Design the wheel for a light solar toy rover; one design serves all four corners, so 200,000 a year. It should look like a moon rover's wheel.

Datum: the axle's end, on its axis; measure inboard. The axle is plain steel wire, 1.974 to 2 mm across, with a 0.3 mm end chamfer. The floor is 18.5 mm below it. An axle stop of 5 mm diameter ends 18.1 mm inboard, and the wheel's hub should end 3 mm short of it. The wheel pushes the stop the last of its way, through a 3 mm sheet held between them; the stop takes 25 N of the push. The deck's edge is 17.5 mm inboard; keep the rim 3 mm clear of it. Outboard there are 5 mm of room. The wire's end must be covered.

A child pushes the wheel on by hand, with 70 N at most. It carries 29 N when someone presses on the rover. It passes 6.5 mN·m if it is held while the motor pulls in full sun, and 15 mN·m if a child turns it. Sun on a sill brings 50 °C. Weight counts, for the rover has little power.

Little power means little weight, so the wheel is a thin cup, open inboard, moulded in PP. It is 37 mm across and 15 mm wide, with walls of about 1 mm at the rim's edge and the sidewall, and 1.8 to 2 mm under the ribbed middle band. Six spokes, 1.5 mm thick, join hub and rim, each stiffened by a rib behind it.

The hub stands 2.1 mm proud of the rim to end 3 mm from the stop. Its bore is blind: the wire stops on a floor 2 mm under the outer face, which covers the end and sets the position. A tapered mouth and a 2.05 mm guide lead to a 1.92 mm grip with 1.8 mm of hold. I estimate 40 N to push on, 65 N with the stop, and 17 mN·m of hold when new. Relaxed and at 50 °C it falls to about 5.4, so a held wheel may then slip on the wire; both need testing. A child's turn of 15 mN·m is then missed by 9.6, and the wheel slips. A longer grip is no cure, for it would take 5 mm and about 110 N to push on, and glue hardly holds on PP. I find no cure in the wheel alone. The wire is plain and round, so the bore is round too, and this need stays missed.

The lead engineer must choose before the mould is made: live with the slip, or key wheel and wire together. I propose the key: a flat ground 0.5 mm deep on the last 6 mm at both ends of the wire, and a flat to match along 5 mm of the bore. Both parts must change at once, for a round wire would stop about 5.5 mm short of a keyed bore's floor. Grinding adds nothing to the wire's 2 mm, so the stop still passes over it. Over 5 mm of flat, 15 mN·m presses on the PP with about 12 MPa at the edge, and PP yields near 20 MPa at 50 °C. The child would have to set the stop at least 13 mm in from the wire's end, then turn the wheel until the flats meet, and only then push. The key must be tried at 50 °C before the mould is made.

The tread has three bands. Only the finely ribbed middle one reaches the full radius and rolls. The parting runs along its inboard edge, so the low blocks draw one way and the deep lugs the other.

The model, in build123d:

```python
"""Wheel. A thin cup with a three-band tread; the spoked face is at z = WHEEL_W.

z = 0 is the open inboard rim and z runs outboard, so the brief's datum, the axle's end, is at z = 13.
RAIL_X, COLLAR_X and WHEEL_X are measured from the rover's middle.
"""

import math
from build123d import *

PLY = 3  # the sheet held between the hub and the axle stop, here called the collar
WHEEL_R = 18.5
AXLE_D = 2
AXLE_L = 90
AXLE_CHAMFER = 0.3
COLLAR_L = 3
SIDE_PLAY = 0.8
GUIDE_BORE, PRESS_BORE, BORE_CHAMFER = 2.05, 1.92, 0.3
WHEEL_GRIP = 1.8  # 40 N to push on
RAIL_X = 22
COLLAR_X = RAIL_X + PLY / 2 + SIDE_PLAY / 2
WHEEL_X, WHEEL_W, WHEEL_WALL = 32, 15, 1
DRAFT = 1
BLOCKS, BLOCK_R, BLOCK_H = 20, 18.1, 0.3
BAND_Z, BAND_W, RIBS, RIB_H, RIB_W = 4.8, 2.6, 100, 0.3, 0.6
LUG_Z = BAND_Z + BAND_W
LUG_W, LUG_TOP, LUG_CHAMFER, LUG_SWEEP = 2.8, 14.2, 1.3, 30
CARCASS_R, SHOULDER_R, SIDEWALL_Z = 17.2, 3, 13.4
RING_R, WINDOW_R, BOSS_R, SPOKE_T = 12.4, 10.8, 5.1, 1.5
SPOKES, SPOKE_W, WINDOW_CORNER_R = 6, 1.9, 0.8
SPOKE_RIB_W, SPOKE_RIB_H = 1, 1.5  # behind each spoke
PIT_D, PIT_CIRCLE_R, PIT_DEPTH = 1.3, 3.7, 0.5
HEX_R, HEX_GROOVE = 2.3, 0.6
HUB_D, HUB_ROOT_R = 5.2, 0.4
HUB_PROUD = WHEEL_X - COLLAR_X - COLLAR_L - PLY  # one sheet between hub and collar sets the side play
HUB_FLOOR = AXLE_L / 2 - WHEEL_X  # the axle stops on it
HUB_MOUTH_D, HUB_GUIDE_Z = 2.6, 6  # the mouth tapers to the guide, which starts under the ribbed band


def tan(degrees):
    return math.tan(math.radians(degrees))


def wheel_room():
    """The hollow of the wheel, without its hub."""
    rim_r, band_r, side_z = BLOCK_R - BLOCK_H - WHEEL_WALL, CARCASS_R - WHEEL_WALL, SIDEWALL_Z - WHEEL_WALL
    shoulder_r, ring_r = band_r - (side_z - LUG_Z) * tan(DRAFT), RING_R - WHEEL_WALL
    with BuildPart() as room:
        with BuildSketch(Plane.XZ) as section:
            Polygon((0, 0), (rim_r, 0), (band_r, LUG_Z), (shoulder_r, side_z), (ring_r, side_z), (WINDOW_R + 0.3, WHEEL_W - SPOKE_T), (0, WHEEL_W - SPOKE_T), align=None)
            fillet(section.vertices().sort_by_distance((shoulder_r, side_z))[0], SHOULDER_R - WHEEL_WALL)
        revolve(axis=Axis.Z)
    return room.part


def wheel_lug():
    """One shoulder lug along +x; over the sidewall it sweeps to one side and runs out at the ring."""
    outer_r, half = BLOCK_R - (LUG_TOP - LUG_Z) * tan(DRAFT), LUG_W / 2
    knee_r, inner_r = CARCASS_R - WHEEL_WALL, RING_R + 0.6
    sweep = (knee_r - RING_R) * tan(LUG_SWEEP)
    with BuildPart() as lug:
        with BuildSketch(Plane.XZ):
            Polygon((inner_r, LUG_Z), (BLOCK_R, LUG_Z), (outer_r, LUG_TOP - LUG_CHAMFER), (outer_r - LUG_CHAMFER, LUG_TOP), (CARCASS_R - SHOULDER_R, LUG_TOP), (inner_r, SIDEWALL_Z - 0.2), align=None)
        revolve(axis=Axis.Z)
        with BuildSketch(Plane.XY.offset(LUG_Z)):
            Polygon((WHEEL_R, -half), (WHEEL_R, half), (knee_r, half), (RING_R - 1, sweep + half / 2), (RING_R - 1, sweep - half / 2), (knee_r, -half), align=None)
        extrude(amount=WHEEL_W - LUG_Z, taper=DRAFT, mode=Mode.INTERSECT)
    return lug.part


def wheel_block():
    """One low tread block of the inboard band, along +x."""
    with BuildPart() as block:
        with BuildSketch(Plane.XZ):
            Polygon((CARCASS_R, 0), (BLOCK_R - BAND_Z * tan(DRAFT), 0), (BLOCK_R, BAND_Z), (CARCASS_R, BAND_Z), align=None)
        revolve(axis=Axis.Z)
        with BuildSketch(Plane.XY.offset(BAND_Z)):
            with Locations((BLOCK_R, 0)):
                Rectangle(LUG_W, LUG_W)
        extrude(amount=-BAND_Z, taper=DRAFT, mode=Mode.INTERSECT)
    return block.part


def wheel_window():
    """The opening between two spokes, along +y."""
    apex = SPOKE_W / 2 / math.sin(math.pi / SPOKES)
    with BuildSketch() as window:
        Polygon(*[(side * (y - apex) * tan(180 / SPOKES), y) for side, y in ((-1, BOSS_R), (1, BOSS_R), (1, RING_R), (-1, RING_R))], align=None)
        Circle(WINDOW_R, mode=Mode.INTERSECT)
        fillet(window.vertices(), WINDOW_CORNER_R)
    return window.sketch


def wheel_rib():
    """The rib behind the spoke along +x, from the hub to the shoulder."""
    with BuildPart() as rib:
        with BuildSketch(Plane.XY.offset(WHEEL_W - SPOKE_T)):
            with Locations((AXLE_D, 0)):
                Rectangle(CARCASS_R, SPOKE_RIB_W, align=(Align.MIN, Align.CENTER))
        extrude(amount=-SPOKE_RIB_H, taper=DRAFT)
        add(wheel_room(), mode=Mode.INTERSECT)
    return rib.part


low_r, root_r = BLOCK_R - BLOCK_H, WHEEL_R - RIB_H
shoulder_r = CARCASS_R - (SIDEWALL_Z - LUG_Z) * tan(DRAFT)
with BuildPart() as wheel:
    with BuildSketch(Plane.XZ) as section:
        Polygon((0, 0), (low_r - BAND_Z * tan(DRAFT), 0), (low_r, BAND_Z), (root_r, BAND_Z), (root_r, LUG_Z), (CARCASS_R, LUG_Z),
                (shoulder_r, SIDEWALL_Z), (RING_R + 0.2, SIDEWALL_Z), (RING_R, WHEEL_W), (0, WHEEL_W), align=None)
        fillet(section.vertices().sort_by_distance((shoulder_r, SIDEWALL_Z))[0], SHOULDER_R)
    revolve(axis=Axis.Z)
    with BuildSketch(Plane.XY.offset(BAND_Z)):
        with PolarLocations(WHEEL_R, RIBS):
            Rectangle(2 * RIB_H, RIB_W, align=(Align.MAX, Align.CENTER))
    extrude(amount=BAND_W)
    lug, block = wheel_lug(), wheel_block()
    with PolarLocations(0, BLOCKS):
        add(lug)
    with PolarLocations(0, BLOCKS, start_angle=180 / BLOCKS):
        add(block)
    add(wheel_room(), mode=Mode.SUBTRACT)
    window = wheel_window()
    with BuildSketch(Plane.XY.offset(WHEEL_W)):
        with PolarLocations(0, SPOKES):
            add(window)
    extrude(amount=-SPOKE_T, mode=Mode.SUBTRACT)
    with BuildSketch(Plane.XY.offset(WHEEL_W)):
        with PolarLocations(PIT_CIRCLE_R, SPOKES, start_angle=90):
            Circle(PIT_D / 2)
        RegularPolygon(HEX_R, 6, rotation=90)
        RegularPolygon(HEX_R - HEX_GROOVE, 6, rotation=90, mode=Mode.SUBTRACT)
    extrude(amount=-PIT_DEPTH, mode=Mode.SUBTRACT)
    with BuildSketch(Plane.XY.offset(-HUB_PROUD)):
        Circle(HUB_D / 2)
    extrude(amount=HUB_PROUD + WHEEL_W - SPOKE_T, taper=-DRAFT / 2)
    fillet(wheel.edges().filter_by(GeomType.CIRCLE).filter_by(lambda e: e.is_closed and e.radius < HUB_D and math.isclose(e.arc_center.Z, WHEEL_W - SPOKE_T)), HUB_ROOT_R)
    rib = wheel_rib()
    with PolarLocations(0, SPOKES):
        add(rib)
    grip_z = HUB_FLOOR - AXLE_CHAMFER - WHEEL_GRIP
    with BuildSketch(Plane.XZ):
        Polygon((0, -HUB_PROUD), (HUB_MOUTH_D / 2, -HUB_PROUD), (GUIDE_BORE / 2, HUB_GUIDE_Z), (GUIDE_BORE / 2, grip_z - BORE_CHAMFER),
                (PRESS_BORE / 2, grip_z), (PRESS_BORE / 2, HUB_FLOOR), (0, HUB_FLOOR), align=None)
    revolve(axis=Axis.Z, mode=Mode.SUBTRACT)

result = wheel.part
```
